First rotor of a two-stage fan: it draws air in and drives it past its own motor mount to a second rotor that turns the other way.

Datum: the joint plane of the housing, z toward the incoming air; mm.
- Motor cup: closed end at z = 21.5, 17.4 across, widening 0.7° a side to its open end at z = 10. The impeller is bonded to it and must be centred while the adhesive sets.
- Motor mount: reaches z = 6.5 at its rim, up to radius 10.3.
- Duct: radius 18.7 at z = 0, widening 0.5°; inlet face at z = 31.

It turns anticlockwise, seen from the inlet, at 20,000 rpm. The stage is to reach 500 Pa shut off and 14 l/s free. The finished rotor is balanced in two planes to G6.3 by adding putty. Air 0 to 55 °C; UL 94 V-0. We build 60,000 fans a year, with one each.

Spin stress is small: at the blade root ρω²(R² − r²)/2 is about 0.8 MPa. Shape, centring and balance decide the design. The material is PBT-GF30 V0.

Five blades each span 62° at their middle line, 310° in all. They do not overlap along the axis, so a plain two-plate mould can part between them. They thin from root to tip and steepen toward the trailing edge. The tip radius of 18.3 mm leaves about 0.5 to 0.6 mm in the duct.

The hub starts at z = 7.5, 1 mm clear of the mount's rim, and ends in a rounded nose at 29.5. Its seat follows the cup's taper with 0.1 mm for adhesive. Six crush ribs, 0.04 mm tight a side, centre it.

Putty goes into eight pockets in the nose and six in the skirt, between the ribs. These give the two balancing planes, about 20 mm apart.

The part in FreeCAD (millimetres):

```python
"""Inlet impeller."""

import FreeCAD as App
import Part
from FreeCAD import Vector
from math import radians, tan

HUB_R = 10.3
CUP_D, CUP_Z, CUP_TAPER, GLUE_GAP = 17.4, (10, 21.5), 0.7, 0.1  # the drawn rotor cup and its seat in the hub share one taper
CUP_RIBS, CUP_RIB_W, CRUSH = 6, 0.8, 0.08  # crush ribs centre the hub while its adhesive sets
HUB_Z, HUB_WALL, HUB_DRAFT, TIP_R = 7.5, 1.8, 1, 18.3
NOSE_POCKETS, NOSE_POCKET_R, NOSE_POCKET = 8, 5.3, (3.2, 0.8)  # for balancing putty in the front plane
SKIRT_POCKET_R, SKIRT_POCKET_W = 9.4, 7  # and between the crush ribs in the rear plane
BLADE_T, AEROFOIL = (2.6, 1.6), (0.75, 1, 1, 0.85, 0.65)  # along the axis at root and tip; its share from nose to tail
INLET_ROTOR = dict(blades=5, span=62, blade_z=(9, 25.2), camber=0.3, aerofoil=AEROFOIL[::-1], end=29.5, nose=3)


def turn(angle):
    return App.Placement(Vector(0, 0, 0), App.Rotation(Vector(0, 0, 1), angle))


def ring(part, count):
    """Copies of a part, evenly spaced about the axis."""
    return [part.rotated(Vector(0, 0, 0), Vector(0, 0, 1), 360 * i / count) for i in range(count)]


def polygon(*points):
    return Part.makePolygon([Vector(*p) for p in points + points[:1]])


def loft(sections):
    return Part.makeLoft(sections, True, False, False, 8)


def blade_rows(span, blade_z, camber):
    """Angle and height of a blade's middle at five places; it steepens toward its trailing edge."""
    steps = [i / 4 for i in range(5)]
    return [(span * u, blade_z[0] + (blade_z[1] - blade_z[0]) * (u + camber * u * (1 - u))) for u in steps]


def under_blade(**shape):
    """What lies under a blade's middle, seen along the axis; its tall end leans, so that steel shuts on a slope."""
    sections = []
    for i, (angle, z) in enumerate(blade_rows(**shape)):
        width, height = TIP_R - HUB_R + 3, z - HUB_Z + 1
        outline = polygon((0, -height, 0), (width, -height, 0), (width, 0, 0), (0, 0, 0))
        lean = App.Rotation(Vector(1, 0, 0), 90 + 0.75 * i)
        outline.Placement = turn(angle) * App.Placement(Vector(HUB_R - 0.8, 0, z), lean)
        sections.append(outline)
    return loft(sections)


def impeller(blades, aerofoil, end, nose, **shape):
    lean = (end - HUB_Z) * tan(radians(HUB_DRAFT))
    hub = Part.makeCone(HUB_R, HUB_R - lean, end - HUB_Z, Vector(0, 0, HUB_Z))
    hub = hub.makeFillet(nose, [e for e in hub.Edges if e.BoundBox.ZMin > end - 0.1])

    sections = []
    for (angle, z), share in zip(blade_rows(**shape), aerofoil):
        inner, outer = (share * t / 2 for t in BLADE_T)
        outline = polygon(
            (HUB_R - 1, 0, z - inner), (TIP_R + 1, 0, z - outer), (TIP_R + 1, 0, z + outer), (HUB_R - 1, 0, z + inner)
        )
        outline.Placement = turn(angle)
        sections.append(outline)
    blade = loft(sections).common(Part.makeCylinder(TIP_R, end))

    # Under each blade the hub is drafted the other way, for the core
    root = under_blade(**shape).common(
        Part.makeCone(HUB_R + 0.1, HUB_R + 0.1 + lean, end - HUB_Z, Vector(0, 0, HUB_Z))
    )

    rotor = hub.fuse(ring(blade, blades)).fuse(ring(root, blades)).cut(hub_room(end, nose))
    radius, depth = NOSE_POCKET[0] / 2, NOSE_POCKET[1]
    pocket = Part.makeCone(
        radius, radius - depth * tan(radians(5)), depth, Vector(NOSE_POCKET_R, 0, end), Vector(0, 0, -1)
    )
    return rotor.cut(ring(pocket, NOSE_POCKETS)).removeSplitter()


def cup_radius(z):
    return CUP_D / 2 + (CUP_Z[1] - z) * tan(radians(CUP_TAPER))


def hub_room(end, nose):
    """The inside of a hub: the ribbed seat of the rotor cup, the pockets in its skirt, and the hollow of a long nose."""
    mouth, seat = cup_radius(HUB_Z), cup_radius(CUP_Z[1])
    room = Part.Face(polygon(
        (0, 0, HUB_Z),
        (mouth + GLUE_GAP, 0, HUB_Z),
        (seat + GLUE_GAP, 0, CUP_Z[1]),
        (seat - 0.5, 0, CUP_Z[1]),
        (seat - 0.7, 0, end - nose + 0.5),
        (HUB_R - nose, 0, end - HUB_WALL),
        (0, 0, end - HUB_WALL),
    )).revolve(Vector(0, 0, 0), Vector(0, 0, 1), 360)
    side = -CUP_RIB_W / 2
    rib = Part.Face(polygon(
        (mouth - CRUSH / 2, side, HUB_Z),
        (HUB_R, side, HUB_Z),
        (HUB_R, side, CUP_Z[1]),
        (seat - CRUSH / 2, side, CUP_Z[1]),
    )).extrude(Vector(0, CUP_RIB_W, 0))

    # The first pocket lies on +Y, midway between two ribs
    half = SKIRT_POCKET_W / 2
    height = CUP_Z[0] - HUB_Z
    draft = height * tan(radians(HUB_DRAFT))
    back = SKIRT_POCKET_R - 3
    pocket = Part.Face(polygon(
        (-half, back, HUB_Z),
        (half, back, HUB_Z),
        (half - draft, back, CUP_Z[0]),
        (draft - half, back, CUP_Z[0]),
    )).extrude(Vector(0, HUB_R - back, 0))
    pocket = pocket.common(Part.makeCone(SKIRT_POCKET_R, SKIRT_POCKET_R - draft, height, Vector(0, 0, HUB_Z)))
    return room.cut(ring(rib, CUP_RIBS)).fuse(ring(pocket, CUP_RIBS))


result = impeller(**INLET_ROTOR)
Part.show(result)
```
